This is the last shaft in the drive that rolls a painting robot's wrist. It takes torque from a clamp coupling and turns an internal ring gear.

Positions run forward from the rear face of the rear bearing:
- Rear bearing, bore 15 mm, 0 to 13 mm. It alone holds the shaft lengthwise.
- Lip seal for 20 mm, 30.5 to 36.5 mm. Needle bearing, bore 20 mm, 37.5 to 53.5 mm.
- Ring gear: 112 teeth, module 1.5, 20°, 84 to 96 mm, its axis 71.25 mm away.
- On that same axis two gears turn beside the shaft, 120 mm across the tips, 56 to 68 and 70 to 82 mm. A hub 113 mm across runs on from them past the shaft's teeth.
- Behind the bearing is a wall with a 25 mm hole, to −22 mm. The coupling has a 15 mm bore and starts at −50 mm; the driving shaft ends in it at −75.5 mm.
- Peak torque 44 N·m, reversing, with very little play. Grease at the front only.
- 200 a year.

The distance to the ring gear leaves 112 − 2 × 71.25 / 1.5 = 17 teeth. At 44 N·m they carry 3,450 N, roughly 630 MPa at the root, so the teeth must be case-hardened. I make shaft and teeth in one piece of 16MnCr5: turned, hobbed, hardened all over and ground on the journals and flanks. A separate gear would leave little wall round a shaft this thick.

The teeth hang 44.5 mm ahead of the needle bearing's middle. That bends the 20 mm journal to about 210 MPa. The shaft thickens to 21.5 mm right after it, which also gives the bearing's ring a shoulder. There is no room for much more: it passes the two gears beside it at 71.25 − 10.75 − 60 = 0.5 mm.

Hung out like this, the teeth tilt under load and would bear on one end. So I have their flanks ground with a crown of 0.012 mm. That is too little to draw, and the program leaves them straight.

The 20 mm journal starts at 29.5 mm and stands 0.26 mm over the shaft behind it. A sharp step there would cut the seal's lip as the shaft goes in from the front, so a smooth 15° cone, just under 1 mm long, leads up to the journal. The lip meets the 19.5 mm shoulder at 13 mm even earlier. A seal for 20 mm needs a gentle lead-in from 18 mm, and a 45° chamfer of 0.4 mm would start only at 18.7 mm. So this edge is a smooth 15° cone too, from 18 to 19.5 mm across and 2.8 mm long. Both cones are polished after hardening.

At the rear, the 15 mm bearing is held between a 19.5 mm shoulder, whose face the cone cuts to 18 mm, still 1.5 mm high, and a circlip in a groove only 0.35 mm deep. The tail, 14.98 mm thick, reaches 24.5 mm into the coupling. The teeth are 14 mm wide, 1 mm over the ring gear at each side, and thinned by 0.015 mm.

The part in build123d (millimetres):

```python
"""Pinion shaft 4, along Z, its teeth toward +Z. The rear face of the rear bearing, the brief's zero, lies at z = -259."""

import math
from typing import NamedTuple
from build123d import *

PZ = (0, 0, 1)


def across(axis, level):
    """The plane square to an axis. Its sketch coordinates are (y, z), (x, z) or (x, y)."""
    return {"X": Plane.YZ.offset(level), "Y": Plane.XZ.offset(-level), "Z": Plane.XY.offset(level)}[axis]


def outline(circles, plane=Plane.XY):
    """The face inside a taut line round circles (a, b, radius); a negative radius is a hollow corner."""
    if len(circles) == 1:
        return plane * Face(Wire(Edge.make_circle(circles[0][2], Plane(circles[0][:2]))))
    normals, edges = [], []
    for (a, b, r), (c, d, s) in zip(circles, circles[1:] + circles[:1]):
        normals.append(math.atan2(d - b, c - a) - math.acos((r - s) / math.hypot(c - a, d - b)))
    spot = lambda c, t: (c[0] + c[2] * math.cos(t), c[1] + c[2] * math.sin(t), 0)
    for k, c in enumerate(circles):
        turn = (normals[k] - normals[k - 1]) % math.tau - math.tau * (c[2] < 0)
        edges.append(Edge.make_three_point_arc(*(spot(c, normals[k - 1] + turn * f) for f in (0, 0.5, 1))))
        edges.append(Edge.make_line(spot(c, normals[k]), spot(circles[(k + 1) % len(circles)], normals[k])))
    return plane * Face(Wire(edges))


def section(points):
    """Half the section (r, z) of a turned piece."""
    return Face(Wire.make_polygon([(r, 0, z) for r, z in points]))


def ring(bore, d, z0, z1):
    return [(bore / 2, z0), (d / 2, z0), (d / 2, z1), (bore / 2, z1)]


def stepped(outer, inner, z0):
    """A section from the steps (diameter, to z) of its outside and of its bore, both starting at z0."""
    sides = []
    for steps in (outer, inner):
        starts = [z0] + [z for _, z in steps]
        sides.append([(d / 2, z) for (d, end), start in zip(steps, starts) for z in (start, end)])
    return sides[0] + sides[1][::-1]


def broken(points, c=0.4):
    """The section with a lead-in chamfer on each square outside edge that has room for it."""
    out = []
    for p, q, s in zip(points[-1:] + points[:-1], points, points[1:] + points[:1]):
        u, v = Vector(p) - Vector(q), Vector(s) - Vector(q)
        if q[0] and u.normalized().cross(v.normalized()).Z < -0.99 and min(u.length, v.length) > 2.2 * c:
            out += [(q[0] + w.X * c, q[1] + w.Y * c) for w in (u.normalized(), v.normalized())]
        else:
            out.append(q)
    return out


class Groove(NamedTuple):
    """A groove of diameter d in a round of diameter skin."""
    d: float
    skin: float
    z0: float
    z1: float

    def cutters(self):
        past = self.skin + math.copysign(1, self.skin - self.d)
        return [Solid.revolve(section(ring(*sorted((self.d, past)), self.z0, self.z1)), 360, Axis.Z)]


class Ground(NamedTuple):
    """A journal or a bore that is ground after hardening."""
    d: float
    z0: float
    z1: float
    inside: bool = True


def machine(*cuts):
    for cut in cuts:
        add(cut.cutters(), mode=Mode.SUBTRACT)


class Gear(NamedTuple):
    """Involute teeth of 20 degrees from z0 to z1, one tooth on +X."""
    module: float
    teeth: int
    z0: float
    z1: float
    backlash: float = 0.1

    @property
    def r(self):
        return self.module * self.teeth / 2

    @property
    def tip(self):
        return 2 * (self.r + self.module)


def half_tooth(r, pitch_r, thickness):
    """Half the angle that an involute tooth takes at radius r."""
    involute = lambda a: math.tan(a) - a
    base = pitch_r * math.cos(math.radians(20))
    return thickness / 2 / pitch_r + involute(math.radians(20)) - involute(math.acos(min(base / r, 1)))


def toothed(gear, inside=False):
    """The outline of a spur gear; inside: the room within an internal gear."""
    m = gear.module
    low, high = (gear.r - m, gear.r + 1.25 * m) if inside else (gear.r - 1.25 * m, gear.r + m + 0.01)
    thickness = math.pi * m / 2 + (gear.backlash if inside else -gear.backlash)
    start = max(low, gear.r * math.cos(math.radians(20)))
    flank = [(r, half_tooth(r, gear.r, thickness)) for r in (start, 0.6 * start + 0.4 * high, high)]
    spot = lambda r, a: (r * math.cos(a), r * math.sin(a), 0)
    edges, step = [], math.tau / gear.teeth
    for k in range(gear.teeth):
        for way in (-1, 1):
            edges.append(Edge.make_three_point_arc(*(spot(r, k * step + way * a) for r, a in flank)))
            if start > low:
                edges.append(Edge.make_line(*(spot(r, k * step + way * flank[0][1]) for r in (low, start))))
        edges.append(Edge.make_line(spot(high, k * step - flank[-1][1]), spot(high, k * step + flank[-1][1])))
        edges.append(Edge.make_line(spot(low, k * step + flank[0][1]), spot(low, (k + 1) * step - flank[0][1])))
    return Face(Wire(edges))


def cut_teeth(gear):
    with BuildPart() as gaps:
        extrude(outline([(0, 0, gear.tip / 2 + 1)], across("Z", gear.z0)), gear.z1 - gear.z0, dir=PZ)
        extrude(across("Z", gear.z0) * toothed(gear), gear.z1 - gear.z0, dir=PZ, mode=Mode.SUBTRACT)
    add(gaps.part, mode=Mode.SUBTRACT)


FOREARM = 1285  # from the robot's elbow to this program's origin
WRIST_PLAY = 0.015  # taken off the thickness of each tooth
PINION = Gear(1.5, 17, 0, 14, WRIST_PLAY)  # its flanks are ground after hardening, with a crown of 0.012 that is not drawn
TUBE_GEAR_6, TUBE_GEAR_5, RING_GEAR = (Gear(1.5, teeth, z, z + 12, WRIST_PLAY) for teeth, z in ((78, -203), (78, -189), (112, -175)))
JOURNAL_D = 15.012
NEEDLE_JOURNAL_D = 20.012
COUPLING_X = 951
COUPLING_BORE = 15
SHAFT_END_D = COUPLING_BORE - 0.02
BEAM_END = 1026
BEARINGS = {"3002": (15, 32, 13), "NKI2016": (20, 32, 16), "6903": (17, 30, 7), "K08008": (80, 96, 8), "61821": (105, 130, 13), "RA15008": (150, 166, 8), "RB11012": (110, 135, 12)}
PINION_SEAL = (20, 28, 6)
INPUT_REAR = BEAM_END - FOREARM
INPUT_FRONT = -205.5
NEEDLE_Z = INPUT_FRONT - BEARINGS["NKI2016"][2]
PINION_SEAL_Z = NEEDLE_Z - 1 - PINION_SEAL[2]
PINION_Z = {4: RING_GEAR.z0 - 1, 5: TUBE_GEAR_5.z0 - 1, 6: TUBE_GEAR_6.z0 - 1}
PINION_TAIL = COUPLING_X + 0.5 - FOREARM
CLIP_Z = INPUT_REAR - 1.1
CLIP_GROOVE = Groove(14.3, 15, CLIP_Z, INPUT_REAR)  # for a DIN 471 circlip of 15
TAIL_JOURNAL, REAR_JOURNAL = Ground(SHAFT_END_D, PINION_TAIL, CLIP_Z, False), Ground(JOURNAL_D, CLIP_GROOVE.z1, INPUT_REAR + 13, False)
FRONT_JOURNAL = Ground(NEEDLE_JOURNAL_D, PINION_SEAL_Z - 1, INPUT_FRONT, False)
LEAD_IN_D, LEAD_IN_SLOPE = 18, math.tan(math.radians(15))  # two polished cones open the seal's lip as the shaft goes in


def pinion_gear(axis):
    return PINION._replace(z0=PINION_Z[axis], z1=PINION_Z[axis] + PINION.z1)


def pinion_profile(axis):
    gear = pinion_gear(axis)
    neck, start, end = 19.5 / 2, REAR_JOURNAL.z1, FRONT_JOURNAL.z0
    rear = stepped([(TAIL_JOURNAL.d, CLIP_Z), (REAR_JOURNAL.d, start)], [], PINION_TAIL)
    cones = [(LEAD_IN_D / 2, start), (neck, start + (neck - LEAD_IN_D / 2) / LEAD_IN_SLOPE), (neck, end - (FRONT_JOURNAL.d / 2 - neck) / LEAD_IN_SLOPE)]
    front = stepped([(FRONT_JOURNAL.d, FRONT_JOURNAL.z1), (21.5, gear.z0), (gear.tip, gear.z1)], [], end)
    return broken(rear + cones + front + [(0, gear.z1), (0, PINION_TAIL)])


axis = 4

with BuildPart() as piece:
    revolve(section(pinion_profile(axis)), Axis.Z)
    machine(CLIP_GROOVE)
    cut_teeth(pinion_gear(axis))

result = piece.part
```
